Four of these join the frame of a factory machine to its levelling feet.

- Top: welded under a steel plate 60 mm wide, whose underside is 180 mm above the floor. The foot's axis is 30 mm from the plate's three nearest edges.
- Bottom: takes a bought foot with an M16 stem. Foot and lock nut need the lowest 85 mm above the floor. At the middle setting the stem reaches 40 mm into this part.
- Levelling: 8 mm up or down from there.
- Load: 2.7 kN straight down when the machine rocks on two feet, and 0.8 kN sideways at the floor when it is pushed.
- Indoors, painted with the frame. 80 a year.

From 85 to 180 mm above the floor leaves a part 95 mm tall. It has to weld to the frame and hold an M16 thread, so I turn it from round S235 bar.

The diameter is 48 mm. On a plate whose edges are 30 mm from the axis, that leaves 6 mm all round for the weld. Strength doesn't decide it: 0.8 kN at the floor makes 800 x 180 = 144,000 Nmm at the weld, and a 48 mm bar with a 14 mm bore sees about 13 MPa.

The thread is 50 mm deep. At the middle setting the stem fills 40 mm, so the machine can come down 8 mm with 2 mm of thread to spare. Raised 8 mm, it still holds 32 mm, twice its diameter. The 14 mm tapping hole runs right through, so the tap has no blind end to meet. A 2 mm chamfer breaks the lower edge.

The part in CadQuery (millimetres):

```python
"""Leg. z = 0 is its lower end, 85 mm above the floor; z points up."""

import cadquery as cq

SKIRT_Z = 180
LEG_D = 48
LEG_Z = 85
LEG_THREAD = 50

height = SKIRT_Z - LEG_Z
leg = (
    cq.Workplane("XY")
    .circle(LEG_D / 2)
    .extrude(height)
    .faces("<Z")
    .edges()
    .chamfer(2)
    .cut(cq.Workplane("XY").circle(14 / 2).extrude(height))
    .cut(cq.Workplane("XY").circle(16 / 2).extrude(LEG_THREAD))
)

result = leg
```
